Four of these carry a camera gimbal under a small multirotor and keep the rotors' shake from the camera.

- Each joins two aluminium plates, 1.52 mm thick with 15 mm between their facing sides, through coaxial 8.5 mm holes. The metal round each hole is 14.6 mm in diameter.
- It must go in and come out by hand, without loose fasteners.
- Steady pull 0.6 N; 6 N in a hard landing.
- Stiffness along the axis about 5 N/mm, to isolate at 100 Hz.
- Between the plates, a circuit board's corner comes within 11.6 mm of the axis. Outside the upper plate there is 8 mm of height.
- It must stay soft from -10 to +40 °C.
- Yearly need: 8,000.

Silicone keeps its softness over this temperature range. A groove of 8.5 × 1.52 mm at each end buttons into the plate, held by a 14.6 × 1.9 mm flange (2 mm over the parting line) that overlaps the hole's edge by 3 mm. The 6 mm bore lets the flange fold as it is pulled through.

Between the plates the body steps out from 13 to 15.2 and 17.2 mm, round a hollow of 11.5 mm. The wall's section averages about 110 mm² over these 15 mm. A pull also runs through both grooves, each 1.52 mm long with a section of 28 mm², so a soft grade of 1.2 MPa gives 1.2 / (15 / 110 + 2 × 1.52 / 28) = 4.9 N/mm; one of 0.7 MPa would give only 2.9 N/mm. The flanges bend too, which lowers the figure. That is to be tested, and a harder grade taken if it comes out too soft. The thinnest section, in the groove, is 28 mm²; a 6 N pull puts 0.2 MPa on it.

That does not show that the damper stays buttoned: the flange can fold out as it folded in, before the groove tears. The pull that frees it is to be tested too, and must lie well above 6 N. A slack cord from plate to plate must catch the gimbal if the dampers let go.

The grooves would lock in a mould that opened along the axis, so the two halves part sideways. The part is then stripped off its core, and the 6 mm bore stretches to 11.5 mm, not quite double. The parting line stands 0.1 mm proud but is kept out of the grooves, where it would disturb the fit.

The part in FreeCAD (millimetres):

```python
"""Damper."""

import FreeCAD as App
import Part
from FreeCAD import Vector

PLATE_T = 1.52
EYE_D = 14.6
EYE_HOLE = 8.5
DAMPER_FLANGE_T = 2  # each end is buttoned through a plate's eye
DAMPER_STEPS = ((13, 2.5), (15.2, 2.2))  # neck and step: diameter, height
DAMPER_BELLY_D, DAMPER_BELLY_H = 17.2, 5.6
DAMPER_BORE = 6
DAMPER_ROOM = 11.5  # hollow of the belly
DAMPER_EDGE_R = 0.5
SEAM_ARC, SEAM_H = 3, 0.1  # the mould's parting line
PLATE_GAP = DAMPER_BELLY_H + 2 * sum(h for _, h in DAMPER_STEPS)
DAMPER_H = PLATE_GAP + 2 * (PLATE_T + DAMPER_FLANGE_T)

ORIGIN, AXIS = Vector(0, 0, 0), Vector(0, 0, 1)


def both_ends(half):
    return [Vector(0, r, h) for r, h in half] + [Vector(0, r, DAMPER_H - h) for r, h in half[::-1]]


def damper_profile(proud=0):
    """Outside, from one flange's face to the other, before the plates' grooves are cut; proud raises it to the parting line."""
    z, flange = DAMPER_FLANGE_T + PLATE_T, EYE_D / 2 + proud
    low = DAMPER_FLANGE_T + PLATE_T / 2  # flange and neck meet inside the groove
    outside = [(flange, SEAM_H - proud), (flange, low)]
    for d, h in DAMPER_STEPS:
        z += h
        outside += [(d / 2 + proud, low), (d / 2 + proud, z - proud)]
        low = z - proud
    outside.append((DAMPER_BELLY_D / 2 + proud, low))
    return both_ends(outside)


def damper_section(proud=0):
    outside = damper_profile(proud)
    count = len(outside)
    rims = (0, 4, 6, count - 7, count - 5, count - 1)
    radius = DAMPER_EDGE_R + proud
    core = DAMPER_BORE / 4  # within the bore, which is cut later
    first = Vector(0, core, outside[0].z)
    last = Vector(0, core, outside[-1].z)
    points = [first] + outside + [last]

    edges = []
    start = first
    for k, corner in enumerate(outside):
        if k in rims:
            before = (points[k] - corner).normalize() * radius
            after = (points[k + 2] - corner).normalize() * radius
            centre = corner + before + after
            middle = centre + (corner - centre).normalize() * radius
            edges.append(Part.LineSegment(start, corner + before).toShape())
            edges.append(Part.Arc(corner + before, middle, corner + after).toShape())
            start = corner + after
        else:
            edges.append(Part.LineSegment(start, corner).toShape())
            start = corner
    edges.append(Part.LineSegment(start, last).toShape())
    edges.append(Part.LineSegment(last, first).toShape())
    return Part.Face(Part.Wire(edges))


damper = damper_section().revolve(ORIGIN, AXIS, 360)
seams = []
for side in (0, 180):  # the parting line, down both sides and across the end faces
    section = damper_section(SEAM_H).rotated(ORIGIN, AXIS, side - SEAM_ARC / 2)
    seams.append(section.revolve(ORIGIN, AXIS, SEAM_ARC))
damper = damper.fuse(seams)

# the plates' grooves
for z in (DAMPER_FLANGE_T, DAMPER_H - DAMPER_FLANGE_T - PLATE_T):
    groove = Part.makeCylinder(EYE_D, PLATE_T, Vector(0, 0, z))
    groove = groove.cut(Part.makeCylinder(EYE_HOLE / 2, PLATE_T, Vector(0, 0, z)))
    damper = damper.cut(groove)

# bore and hollow, through both end faces
inside = both_ends([
    (0, -1),
    (DAMPER_BORE / 2, -1),
    (DAMPER_BORE / 2, DAMPER_FLANGE_T + PLATE_T + 1),
    (DAMPER_ROOM / 2, (DAMPER_H - DAMPER_BELLY_H) / 2),
])
room = Part.Face(Part.makePolygon(inside + inside[:1])).revolve(ORIGIN, AXIS, 360)

result = damper.cut(room)
Part.show(result)
```
